One thumb switches a handheld mains tool on and sets its speed by swinging a slider across the body. Radii are from the swing axis, which runs along the body.
- Housing: the slider rides in a recess of 28 mm radius, 34 mm long across the body and 15 mm wide in the middle. The wall beneath is 2.2 mm thick.
- Slot through that wall: 2.5 mm wide, 18.8 mm long at the outside, 2 mm behind the recess's centre line. Its ends must stop the swing at 15° each way.
- Switch cam under the wall: to be joined through the slot and carried along. It has an opening 2.05 by 3.7 mm with its inner edge at radius 20.6 mm, widening to 2.2 by 4.6 mm beyond radius 23.8 mm. A sprung ball pushes the cam inward.
- Stay outside radius 19.2 mm, where a potentiometer's lever passes.
- Thumb push: 8 N in use, 10 N to be borne.
- It sits over live parts and must not feed a flame. Ethanol wipes; 5,000 yearly.

The slider and the cam lie on opposite sides of the wall, so they have to be joined through the slot. I mould the slider in flame-retardant ABS with a stem that snaps into the cam.

The stem is 2 mm thick in the 2.5 mm slot. It is 4.5 mm wide, which makes it meet the slot's ends at 15° each way. At the slider's top, 31 mm from the axis, that gives 31 × 0.524 = 16 mm of thumb travel.

Below, a 1.5 mm slit divides the stem into two prongs. Their barbs catch under the cam by 0.4 mm a side, and pinching them frees the slider. The ball's spring pushes the cam inward, which keeps the barbs seated and the slider down on its track.

The thumb plate is 20 by 8.5 mm and 3 mm thick, with its underside curved to the recess's 28 mm radius. A 7 mm boss, 0.5 mm high and hollowed on top, gives the thumb a hold.

CAD program (CadQuery, mm):

```python
"""Speed slider. x runs along the body, with the recess's centre line at x = 108; z points outward from the body, with the swing axis at z = -7, so a radius on the centre plane is z + 7."""

import cadquery as cq

TALL = 30
SLIDER_X = 108
SLIDER_L = 20
SLIDER_W = 8.5
SLIDER_H = 3
ARC_Z = -7
DISH_R = 28
THUMB_D = 7
THUMB_H = 0.5
SLIDER_TOP = ARC_Z + DISH_R + SLIDER_H
STEM_X, STEM, STEM_Z = 110, (2, 4.5), 17.4
CLIP_Y, CLIP_Z, CLIP_TIP, SLIT_W, SLIT_Z = 1.8, 13.6, 12.4, 1.5, 18.8  # the stem's two prongs snap under the cam


def mirrored(half):
    return half + [(-y, z) for y, z in half[::-1] if y]


def arc(radius):
    """All that lies within a radius of the axis about which the slider swings."""
    return cq.Workplane("YZ", origin=(SLIDER_X, 0, ARC_Z)).circle(radius).extrude(TALL, both=True)


side = STEM[1] / 2
prong = [(side, SLIDER_TOP - 2), (side, STEM_Z), (CLIP_Y, STEM_Z - 0.4), (CLIP_Y, CLIP_Z), (side, CLIP_Z), (side, CLIP_Z - 0.2),
         (CLIP_Y - 0.2, CLIP_TIP), (SLIT_W / 2 + 0.15, CLIP_TIP), (SLIT_W / 2, SLIT_Z)]
stem = cq.Workplane("YZ", origin=(STEM_X - STEM[0] / 2, 0, 0)).polyline(mirrored(prong)).close().extrude(STEM[0])

thumb = (
    cq.Workplane("XY", origin=(SLIDER_X, 0, SLIDER_TOP - 1))
    .circle(THUMB_D / 2)
    .extrude(THUMB_H + 1, taper=5)
)
hollow = cq.Workplane("XZ", origin=(SLIDER_X, 0, SLIDER_TOP + 8)).sphere(8)  # hollow in the thumb boss

slider = (
    cq.Workplane("XY", origin=(SLIDER_X, 0, ARC_Z + DISH_R - 2))
    .slot2D(SLIDER_L, SLIDER_W, 90)
    .extrude(SLIDER_H + 3, taper=3)
    .intersect(arc(DISH_R + SLIDER_H))
    .faces(">Z")
    .edges()
    .fillet(1)
    .cut(arc(DISH_R))
    .union(thumb)
    .cut(hollow)
    .union(stem)
)

result = slider
```
